- The foot of a 2.5 m lift mast, and the lid of the front part of the drive housing below it.
- Datum: the mast's axis; x to the right, y to the rear, in mm.
- Mast: hollow section 120 x 80. Moment up to 242 N m forward.
- Below: two 20 mm steel cheeks, y -90 to 80, inner faces at x ±45, with M10 threads at (±55, -76) and (±55, 66). A frame, its front bar ending at y -109, has M8 threads at (±243, 85), (±243, -122) and (±150, -122).
- Housing: x ±260, front at y -140. A hood begins at y 100.2.
- A 30 mm wide belt passes at y ±52 to ±58.
- A 40 mm buffer post stands at (0, -92) and may bring down 7 kN.
- A column, 230 x 230, stands on top (y -130 to 100). 45 m³/h of air goes down inside it, and three leads come up through a grommet for a 22 mm hole, left of the mast.
- 600 a year.

The deck passes the mast's moment to the cheeks. The M10 rows are 142 mm apart, so 242 N m pulls each of two screws with about 850 N.

The buffer post decides the thickness. It stands at the cheeks' front ends, partly over the frame's bar. Roughly, a 77 mm strip spans the 90 mm between the cheeks: 7,000/4 x (90 - 20) = 122 N m, or about 150 MPa in 7.94 mm plate, below S235's yield.

Everything is flat, so the laser cuts it in one go: 520 x 240 mm. The belt slots are 42 x 16 mm, with 6 mm free at each side of the belt and 7 mm between slot and mast for the weld. Two windows of 36 x 70 mm pass the air at about 2.5 m/s. One 22 mm hole vents the mast and another takes the grommet. The seats on the cheeks are masked when it is coated.

The part in FreeCAD (millimetres):

```python
"""Deck. The mast's axis stands at x = 0, y = -85 here, and z = 0 is the underside."""

import math
import FreeCAD as App
import Part
from FreeCAD import Vector

SIDES = (-1, 1)
DECK = 7.94
CLEAR = {3: 3.4, 4: 4.5, 5: 5.5, 6: 6.6, 8: 9, 10: 11}
HOUSING_X = 260
HOUSING_FRONT = -225
DECK_SCREWS = [(s * x, y) for s in SIDES for x, y in ((243, 0), (243, -207), (150, -207))]
MAST_Y = -85
BELT_PITCH = 8
BELT_W = 30
PULLEY_TEETH = 44
PITCH_R = PULLEY_TEETH * BELT_PITCH / (2 * math.pi)
CHEEK_X = 45
CHEEK_T = 20
CHEEK_BOLTS_Y = (-161, -19)
FOOT_BOLTS = [(s * (CHEEK_X + CHEEK_T / 2), y) for s in SIDES for y in CHEEK_BOLTS_Y]
DECK_CABLE_HOLE = (-86, -62)
DECK_HOLE_D = 22
DECK_WINDOW, DECK_WINDOW_AT = (36, 70), (88, -135)  # filtered air goes down from the column to the drive
COLUMN_REAR = 15


def rounded_block(x, y, width, depth, radius):
    """A block as thick as the deck, centred on x, y, with its upright edges rounded."""
    block = Part.makeBox(width, depth, DECK, Vector(x - width / 2, y - depth / 2, 0))
    return block.makeFillet(radius, [e for e in block.Edges if e.BoundBox.ZLength > DECK / 2])


def drill(d, points):
    return [Part.makeCylinder(d / 2, DECK, Vector(x, y, 0)) for x, y in points]


deck = rounded_block(0, (HOUSING_FRONT + COLUMN_REAR) / 2, 2 * HOUSING_X, COLUMN_REAR - HOUSING_FRONT, 2)
cuts = [rounded_block(0, MAST_Y + s * (PITCH_R - 1), BELT_W + 12, 16, 4) for s in SIDES]  # for the belt
cuts += drill(DECK_HOLE_D, [(0, MAST_Y), DECK_CABLE_HOLE])  # the mast's vent and the way of the switch leads
cuts += [rounded_block(s * DECK_WINDOW_AT[0], DECK_WINDOW_AT[1], *DECK_WINDOW, 8) for s in SIDES]
cuts += drill(CLEAR[8], DECK_SCREWS)
cuts += drill(CLEAR[10], FOOT_BOLTS)

result = deck.cut(cuts)
Part.show(result)
```
